The lowest tube of a telescopic pole needs an end that a screw can hold. The tube is 7.5 mm outside and 6.9 mm inside, and is fastened to this piece for good.

Below, the end stands on the floor of a socket with a 7.6 mm bore. An M3 screw comes up through that floor on the axis, and its tip reaches 8.1 mm above it. Above, the next tube lands on this piece whenever the pole is closed, on a ring 4.8 to 5.3 mm across. Every millimetre that the piece reaches up into the tube is lost from the pole's travel.

It carries a 48 N upward pull from tube to screw, and 15 N downward when a hand closes the pole. It is hidden. 50,000 a year.

The screw sets the length. A 9 mm plug, tapped M3 right through, uses all 8.1 mm of the screw's reach, and only 8 mm of it stands inside the tube.

A flange 7.5 mm across and 1 mm thick carries the tube's end and matches its outside, so both enter the socket. Above it the body is 6.85 mm, 0.05 under the tube's bore.

For the pull, a groove 2 mm wide and 0.375 mm deep runs round the body, centred 5 mm above its lower face. The tube is crimped into it, which needs no glue or heat on a polished tube. Around the thread, 1.55 mm of wall remains under the groove.

The top is flat out to 6.25 mm after its 0.3 mm chamfer, so the next tube lands fully on it. C360 brass is turned, grooved and tapped from bar, then faced at the flange.

The model, in CadQuery:

```python
"""Bottom plug."""

import cadquery as cq

PLUG_D, PLUG_L, PLUG_FLANGE, CRIMP_W, CRIMP_DEEP = 6.85, 9, 1, 2, 0.4  # bottom plug, the flange under the tube and the crimp groove
EDGE = 0.3  # chamfers of turned pieces
SECTION_D = {1: 7.5, 2: 6.5, 3: 5.6, 4: 4.7, 5: 3.8}
TUBE_WALL = {1: 0.3, 2: 0.25, 3: 0.25, 4: 0.25}  # aerial tube, hard drawn to 700 MPa and within 0.01
M3 = 3


def bore(n):
    return SECTION_D[n] - 2 * TUBE_WALL[n]


groove = (
    cq.Workplane("XY", origin=(0, 0, (PLUG_L + PLUG_FLANGE - CRIMP_W) / 2))
    .circle(SECTION_D[1] / 2)
    .circle(bore(1) / 2 - CRIMP_DEEP)
    .extrude(CRIMP_W)
)

result = (
    cq.Workplane("XY")
    .circle(PLUG_D / 2)
    .extrude(PLUG_L)
    .union(cq.Workplane("XY").circle(SECTION_D[1] / 2).extrude(PLUG_FLANGE))
    .faces("<Z or >Z")
    .edges()
    .chamfer(EDGE)
    .cut(groove)
    .faces(">Z")
    .workplane()
    .hole(M3)
)
```
